- One layer of a robot claw's finger. Two equal layers lie together between guide links 5.2 mm apart, and the opposite finger is the same pair turned over.
- Datum: the guide links' pivot; x toward the tip.
- Crank pivot at (−20, 8.5). Both pivots are 3.96 mm shoulder screws and must turn with hardly any play.
- With the claw shut, the opposite finger's gripping face meets this one's at y = −5.8.
- The finger moves without turning.
- The tip may reach 30 to 35 mm from the datum.
- It grips blocks, card and pencils, with 17 N at stall.
- The layers must be held together near the tip.
- 40,000 layers a year, indoor use.

Two 2.5 mm layers fill 5 of the 5.2 mm between the links, and both come from one blanking die in 5052-H32. A single 5 mm blank would need a much heavier cut.

The jaw is a flat from x = 23.9 to 32 at y = −5.8, with rounded corners. Four shallow grooves, 0.3 mm deep at 2 mm pitch, give it some bite. Behind it the finger is hollowed to y = −1.5, which leaves 8.6 mm between closed fingers, enough for a pencil.

That hollow is the weakest section, 5.5 mm deep over both layers. With 17 N at the very tip it sees 17 × 27.5/(5 × 5.5²/6) = 19 MPa.

The pivot holes are reamed to 4 mm. A 3.2 mm hole at (27.5, −0.9), just behind the jaw, takes the M3 screw that joins the layers. The nose is rounded to 7 mm on its outer side.

The model, in FreeCAD:

```python
"""Finger. One layer. The knuckle, where the guide links hold it, is the origin; the jaw faces -y."""

import math

import FreeCAD as App
import Part
from FreeCAD import Vector

CORNER_R = 3
NOTCH_R = 1
SCREW_HOLE = 3.2
CLAW_T = 2.5
PIVOT_D = 4  # reamed for shoulder screws: crank and link lie only 8.5 apart, so 0.1 of play in each of their four pivots would splay a finger by up to 2.7 degrees
GEAR_MODULE = 1.5
GEAR_TEETH = 18  # to the full circle
GEAR_Y = GEAR_MODULE * GEAR_TEETH / 2
LINK_PIVOT = (20, 5)
FINGER_HEEL_R = 4.6
FINGER_KNUCKLE_R = 4.2
FINGER_BACK = 4  # this and the next: from the knuckle's pivot
FINGER_HOLLOW = (-1.5, 5.5, 19.5)  # y, from x, to x
FINGER_JAW = (-5.8, 23.5, 33)  # y, from x, to x
FINGER_NOSE_R = 7
FINGER_SCREW = (27.5, -0.9)
JAW_GROOVES = (4, 2, 0.3)  # count, pitch, depth


def rounded_outline(corners):
    """A flat outline through corners (x, y, radius)."""
    points = [Vector(x, y, 0) for x, y, r in corners]
    arcs = []
    for i, (x, y, r) in enumerate(corners):
        p = points[i]
        if not r:
            arcs.append((p,))
            continue
        a = (points[i - 1] - p).normalize()
        b = (points[(i + 1) % len(points)] - p).normalize()
        half = a.getAngle(b) / 2
        start = p + a * (r / math.tan(half))
        middle = p + (a + b).normalize() * (r / math.sin(half) - r)
        end = p + b * (r / math.tan(half))
        arcs.append((start, middle, end))
    edges = []
    for i, arc in enumerate(arcs):
        edges.append(Part.LineSegment(arcs[i - 1][-1], arc[0]).toShape())
        if len(arc) == 3:
            edges.append(Part.Arc(*arc).toShape())
    return Part.Face(Part.Wire(edges))


FINGER_HEEL = (-LINK_PIVOT[0], GEAR_Y - LINK_PIVOT[1])  # crank, finger, link and plate are a parallelogram
FINGER_PIVOTS = [(0, 0), FINGER_HEEL]

(hollow_y, hollow_from, hollow_to), (jaw_y, jaw_from, jaw_to), (grooves, pitch, depth) = FINGER_HOLLOW, FINGER_JAW, JAW_GROOVES
heel = Vector(*FINGER_HEEL, 0)
across = Vector(heel.y, -heel.x, 0).normalize()
up = Vector(0, 0, CLAW_T)

jaw = rounded_outline([(0, -FINGER_KNUCKLE_R / 2, 0), (hollow_from / 2, 0.7 * -FINGER_KNUCKLE_R, 0), (hollow_from, hollow_y, CORNER_R), (hollow_to, hollow_y, NOTCH_R), (jaw_from, jaw_y, NOTCH_R),
                       (jaw_to, jaw_y, NOTCH_R), (jaw_to, FINGER_BACK, FINGER_NOSE_R), (0, FINGER_BACK, 0)]).extrude(up)
corners = [heel + across * FINGER_HEEL_R, heel - across * FINGER_HEEL_R, across * -FINGER_KNUCKLE_R, Vector(FINGER_KNUCKLE_R, FINGER_BACK, 0)]
arm = Part.Face(Part.makePolygon(corners + corners[:1])).extrude(up)
finger = jaw.multiFuse([
    arm,
    Part.makeCylinder(FINGER_KNUCKLE_R, CLAW_T),
    Part.makeCylinder(FINGER_HEEL_R, CLAW_T, heel),
]).removeSplitter()

for i in range(grooves):
    x = (jaw_from + jaw_to) / 2 + (i - (grooves - 1) / 2) * pitch
    finger = finger.cut(Part.makeCylinder(pitch / 2, CLAW_T + 2, Vector(x, jaw_y + depth - pitch / 2, -1)))
for x, y in FINGER_PIVOTS:
    finger = finger.cut(Part.makeCylinder(PIVOT_D / 2, CLAW_T + 2, Vector(x, y, -1)))
finger = finger.cut(Part.makeCylinder(SCREW_HOLE / 2, CLAW_T + 2, Vector(*FINGER_SCREW, -1)))

result = finger
Part.show(result)
```
